A drone's skid is a 16 mm tube, held at each leg between an upper saddle and the piece to be designed here, which closes on it from below.

The whole joint leans 20° sideways with the leg. With the origin on the skid's axis and z up the leg, the upper saddle ends in a flat face at z = 0.5 mm. That face has two ears 12 mm wide, measured along the skid, with M4 threads 16 mm to either side of the axis. The ground is 32 mm below the axis. On level ground, landing loads go from the skid straight into the upper saddle. This piece carries the skid and its two foam pads in flight, about 0.2 kg between two such places, and must grip so that the skid neither turns nor slides. Mud, stubble and spray reach it. Yearly need: 320.

Grip matters here more than strength. The cap is a half-round saddle of 8 mm radius with an ear on each side, milled from 6061.

Its flat face lies 0.5 mm below the skid's axis. With the other half's 0.5 mm this leaves a 1 mm gap, so the two M4 screws pull on the tube and the faces never meet. The ears are 5 mm thick with 4.5 mm holes at ±16 mm, and 12 mm wide like those above.

The back is round, of 12 mm radius, which leaves 4 mm under the tube and no corner there to catch stubble. With the lean, the lower ear stays 19 mm above the ground. Saddle, outline and holes are cut from one side, then ears and back from the other. Tumbling and anodising finish it.

CAD program (CadQuery, mm):

```python
"""Skid cap."""

import cadquery as cq

SIDES = (1, -1)
CLEAR = {3: 3.4, 4: 4.5, 5: 5.5}
SLIT = 1
GEAR_D = 16
SADDLE_BOLT_X = 16
SADDLE_EAR_W = 12
SADDLE_HOLES = [(s * SADDLE_BOLT_X, 0) for s in SIDES]
SKID_CAP_R, SKID_CAP_EAR = 12, 5

ears = (
    cq.Workplane("XY")
    .workplane(offset=-SLIT / 2)
    .slot2D(2 * SADDLE_BOLT_X + SADDLE_EAR_W, SADDLE_EAR_W)
    .pushPoints(SADDLE_HOLES)
    .circle(CLEAR[4] / 2)
    .extrude(-SKID_CAP_EAR)
)
barrel = cq.Workplane("XZ").circle(SKID_CAP_R).extrude(SADDLE_EAR_W / 2, both=True)
upper_half = (
    cq.Workplane("XY")
    .workplane(offset=-SLIT / 2)
    .box(4 * SKID_CAP_R, 2 * SADDLE_EAR_W, 2 * SKID_CAP_R, centered=(True, True, False))
)
bore = cq.Workplane("XZ").circle(GEAR_D / 2).extrude(SADDLE_EAR_W / 2, both=True)

cap = ears.union(barrel.cut(upper_half)).cut(bore)

result = cap
```
